A 3 mm wire rope straightens an exoskeleton's knee by pulling on a pulley fixed to the shank link. The rope arrives along a line 35 mm in front of the knee axis and 4 mm above the link's face, with up to 1,750 N. Seen from the link, angles running forward from its own direction, it touches at 90° with the knee straight and at 210° with the knee bent 120°. It ends in a barrel, 7 mm across and 7 long.

The link offers a 17.95 mm pilot on the axis, 3 mm high, a 6.95 mm peg 23 mm footward, 2.5 mm high, and M3 threads at 24 mm footward and 9 to each side, and at 16 mm radius and 152°. A fixed wall stands at 41.2 mm radius, and a plate 8 mm above the link's face. Two fixed ribs reach down to 4.5 mm above that face, from 21 mm radius out to the wall; as the knee bends they sweep from 236° through 0° to 48°. Make ten a year, light enough to wear.

The rope's line sets the pitch radius at 35 mm. The groove is 3.2 mm wide in a rim of 40 mm radius, so only 1.2 mm is left to the wall and a 3 mm rope can't climb out.

The barrel sits in a 7.2 mm hole at 75°, which is 15° short of where the rope touches when the knee is straight. Rope only ever lies between there and 210°, so the rim is kept from 62° to 222° and the rest is cut back to a disc of 29 mm radius, which passes under the ribs where a full rim, 6.8 mm high, would strike them. Four 13 mm windows save more weight.

The peg takes 1,750 × 35 / 23 = 2.7 kN. On the 2 mm web that is 192 MPa of bearing pressure, which calls for 7075. The screws only hold the pulley down. It is turned as a full wheel, then drilled and milled to its sector.

CAD program (CadQuery, mm):

```python
"""Pulley. Sits on the link's hub and peg, and so carries nothing but the rope. Z = 0 is the rope's line, 4 mm above the link's face; X runs footward and Y forward."""

import math
import cadquery as cq

PITCH_R = 35  # the rope's radius on the pulley
CLEARANCE_HOLE = {3: 3.4, 4: 4.5, 5: 5.5}
PULLEY_R, PULLEY_TOP_Z, PULLEY_WEB, PULLEY_RIM_R, PULLEY_DISC_R = 40, 2.8, 2, 30, 29
PULLEY_SECTOR, PULLEY_CORNER_R = (62, 222), 3.5
PULLEY_SCREW_AT = (24, 9)
HEEL_SCREW_R = 16
PULLEY_WINDOW_PCD, PULLEY_WINDOW_D, PULLEY_WINDOW_ANGLES = 39, 13, (105, 198, 244, 290)
PEG_X = 23
PEG_D = 7
GROOVE_W = 3.2
ANCHOR_ANGLE = 75
NIPPLE_HOLE = 7.2
LINK_Z = -4
HUB_D = 18
HEEL_ANGLE = 152


def polar(radius, angle):
    return (radius * math.cos(math.radians(angle)), radius * math.sin(math.radians(angle)))


def turned(profile):
    """A solid of revolution about Z from (radius, z) corners."""
    return cq.Workplane("XZ").polyline(profile).close().revolve(360, (0, 0, 0), (0, 1, 0))


def spots(radius, angles):
    return [polar(radius, angle) for angle in angles]


PULLEY_HOLES = [PULLEY_SCREW_AT, (PULLEY_SCREW_AT[0], -PULLEY_SCREW_AT[1]), *spots(HEEL_SCREW_R, [HEEL_ANGLE])]
WEB_Z = LINK_Z + PULLEY_WEB
PULLEY_WINDOWS = spots(PULLEY_WINDOW_PCD / 2, PULLEY_WINDOW_ANGLES)

pulley = turned([(HUB_D / 2, LINK_Z), (PULLEY_R, LINK_Z), (PULLEY_R, PULLEY_TOP_Z), (PULLEY_RIM_R, PULLEY_TOP_Z), (PULLEY_RIM_R, WEB_Z), (HUB_D / 2, WEB_Z)])
groove = (
    cq.Workplane("XZ")
    .moveTo(PULLEY_R, 0)
    .slot2D(2 * (PULLEY_R - PITCH_R) + GROOVE_W, GROOVE_W)
    .revolve(360, (0, 0, 0), (0, 1, 0))
)

# only the sector that carries rope keeps its rim
first, last = PULLEY_SECTOR
sweep = first + 360 - last
waste = (
    cq.Workplane("XY", origin=(0, 0, LINK_Z))
    .polyline([
        polar(PULLEY_DISC_R, last),
        *spots(2 * PULLEY_R, [last + sweep * k / 4 for k in range(5)]),
        polar(PULLEY_DISC_R, first),
    ])
    .threePointArc(polar(PULLEY_DISC_R, last + sweep / 2), polar(PULLEY_DISC_R, last))
    .close()
    .extrude(PULLEY_TOP_Z - LINK_Z)
    .edges("|Z")
    .filter(lambda e: e.Center().Length < PULLEY_R)
    .fillet(PULLEY_CORNER_R)
)

# the slot through which the rope enters the groove
entry = (
    cq.Workplane("XY")
    .box(PULLEY_R - PITCH_R + 1, GROOVE_W, PULLEY_TOP_Z, centered=(False, True, False))
    .translate((PITCH_R, 0, 0))
    .rotate((0, 0, 0), (0, 0, 1), ANCHOR_ANGLE)
)

result = (
    pulley.cut(groove)
    .cut(waste)
    .copyWorkplane(cq.Workplane("XY", origin=(0, 0, PULLEY_TOP_Z)))
    .pushPoints(PULLEY_HOLES)
    .hole(CLEARANCE_HOLE[3])
    .pushPoints([(PEG_X, 0)])
    .hole(PEG_D)
    .pushPoints(PULLEY_WINDOWS)
    .hole(PULLEY_WINDOW_D)
    .pushPoints(spots(PITCH_R, [ANCHOR_ANGLE]))  # the nipple's seat
    .hole(NIPPLE_HOLE)
    .cut(entry)
)
```
